Guides the foot of a lid stay inside a table. Origin: the foot's 8 mm stud with the lid propped open; x towards the back, y up.

- The stud moves level, from x = −250 (lid shut) to x = 16, where this piece must stop it. The shut lid must rest on its rim, not here.
- Leather washers, 16 mm across, grip both faces as a brake.
- A catch pivots on a rivet with a 6 mm spigot at (−77.3, 20.7). A 4 mm pressed pin at (−100.1, 23.7) limits its swing.
- It mounts on the upright face of a wooden cleat, from y = −43 to −18, running past both ends.
- Free space: up to y = 45 and forward to x = −278.
- Loads: 450 N down from the stud, 310 N on the rivet, 340 N at the rear stop.
- 100 a year, indoors.

Everything lies in one plane, so a flat 3 mm S355 plate, laser-cut, carries slot, catch and screws in their right places.

The slot is 8.4 mm high for the 8 mm stud. Its rear end meets the stud at x = 16. At the front it runs 4 mm past the shut position, so the lid always comes down on its rim first.

The plate is 300 mm long. Its top edge is at y = 12, which keeps the 16 mm leathers wholly on steel. Only round the catch's rivet and pin does it rise to y = 32, leaving about 8 mm of steel above the rivet hole. Below, it reaches y = −39 and lies on the cleat.

Three countersunk 4 mm wood screws sit at y = −30.5, in the middle of the cleat's height. Their heads are flush, and well below the path of the washers. The rivet hole is 6.2 mm, and the pin's hole is 4 mm for a press fit.

The model, in FreeCAD:

```python
"""Stay track."""

from math import cos, radians, sin, sqrt
import FreeCAD as App
import Part
from FreeCAD import Vector

HEIGHT = 740
TOP_T = 22
LID_OPEN, LID_WIDEST = 72, 75  # on the stay's catch, and at the end of its track
RIM = HEIGHT - TOP_T
BOX_W, RAIL_H = 660, 88
CLEAT_H = 25
CLEAT_TOP = RIM - RAIL_H + CLEAT_H
PLATE_T, BEND_R = 3, 3
PIN_D = 10
CURL_R = 5.5
HINGE_T = 5
HINGE_Y, HINGE_Z = BOX_W / 2 + HINGE_T + PIN_D / 2, RIM - CURL_R
STAY_L = 310
EYE_Y = 122
EYE_LUG = 16
SHANK_D = 8
FOOT_RISE = 18
TRACK = [(-270, -39), (30, -39), (30, 12), (-55, 12), (-68, 32), (-110, 32), (-123, 12), (-270, 12)]
TRACK_R, TAB_R = 5, 8
SHANK_HOLE, TRACK_SPARE, TRACK_SCREWS = 8.4, 4, (-170, -60, 60)
CATCH_L = 80
CATCH_DIP = 15
CHECK_X = -23
CHECK_D = 4
RIVET_HOLE = 6.2
CLEARANCE = {3: 3.4, 4: 4.5, 5: 5.5}


def stay_foot(angle):
    """The y of the stay's foot when the lid is so far open."""
    a = radians(angle)
    y, z = EYE_Y - HINGE_Y, CURL_R - PLATE_T - BEND_R - EYE_LUG
    hook_y = HINGE_Y + y * cos(a) + z * sin(a)
    hook_z = HINGE_Z - y * sin(a) + z * cos(a)
    return hook_y - sqrt(STAY_L ** 2 - (hook_z - CLEAT_TOP - FOOT_RISE) ** 2)


FOOT_Y = stay_foot(LID_OPEN)
TRACK_HOLES = [(y - FOOT_Y, -FOOT_RISE - CLEAT_H / 2) for y in TRACK_SCREWS]

shut, widest = [stay_foot(angle) - FOOT_Y for angle in (0, LID_WIDEST)]
slot_x = (shut - TRACK_SPARE + widest) / 2
slot_end = widest - (SHANK_HOLE - SHANK_D) / 2

dip = radians(CATCH_DIP)
pivot = (-CATCH_L * cos(dip), CATCH_L * sin(dip))
check = (pivot[0] + CHECK_X * cos(dip / 2), pivot[1] - CHECK_X * sin(dip / 2))

outline = Part.makePolygon([Vector(x, y, 0) for x, y in TRACK + TRACK[:1]])
piece = Part.Face(outline).extrude(Vector(0, 0, PLATE_T))
tab_y = max(y for x, y in TRACK) - 0.01
corners = [e for e in piece.Edges if e.BoundBox.ZLength > PLATE_T / 2 and e.CenterOfMass.y < tab_y]
piece = piece.makeFillet(TRACK_R, corners)
corners = [e for e in piece.Edges if e.BoundBox.ZLength > PLATE_T / 2 and e.CenterOfMass.y > tab_y]
piece = piece.makeFillet(TAB_R, corners)

r = SHANK_HOLE / 2
slot_start = 2 * slot_x - slot_end
slot_wire = Part.Wire([
    Part.LineSegment(Vector(slot_start, -r, 0), Vector(slot_end, -r, 0)).toShape(),
    Part.Arc(Vector(slot_end, -r, 0), Vector(slot_end + r, 0, 0), Vector(slot_end, r, 0)).toShape(),
    Part.LineSegment(Vector(slot_end, r, 0), Vector(slot_start, r, 0)).toShape(),
    Part.Arc(Vector(slot_start, r, 0), Vector(slot_start - r, 0, 0), Vector(slot_start, -r, 0)).toShape(),
])
slot = Part.Face(slot_wire).extrude(Vector(0, 0, PLATE_T))

result = piece.cut(slot)
holes = [(pivot, RIVET_HOLE), (check, CHECK_D)] + [(p, CLEARANCE[4]) for p in TRACK_HOLES]
for (x, y), d in holes:
    result = result.cut(Part.makeCylinder(d / 2, PLATE_T + 2, Vector(x, y, -1)))

sink = 4 - CLEARANCE[4] / 2
for x, y in TRACK_HOLES:
    result = result.cut(Part.makeCone(CLEARANCE[4] / 2, 4, sink, Vector(x, y, PLATE_T - sink)))

Part.show(result)
```
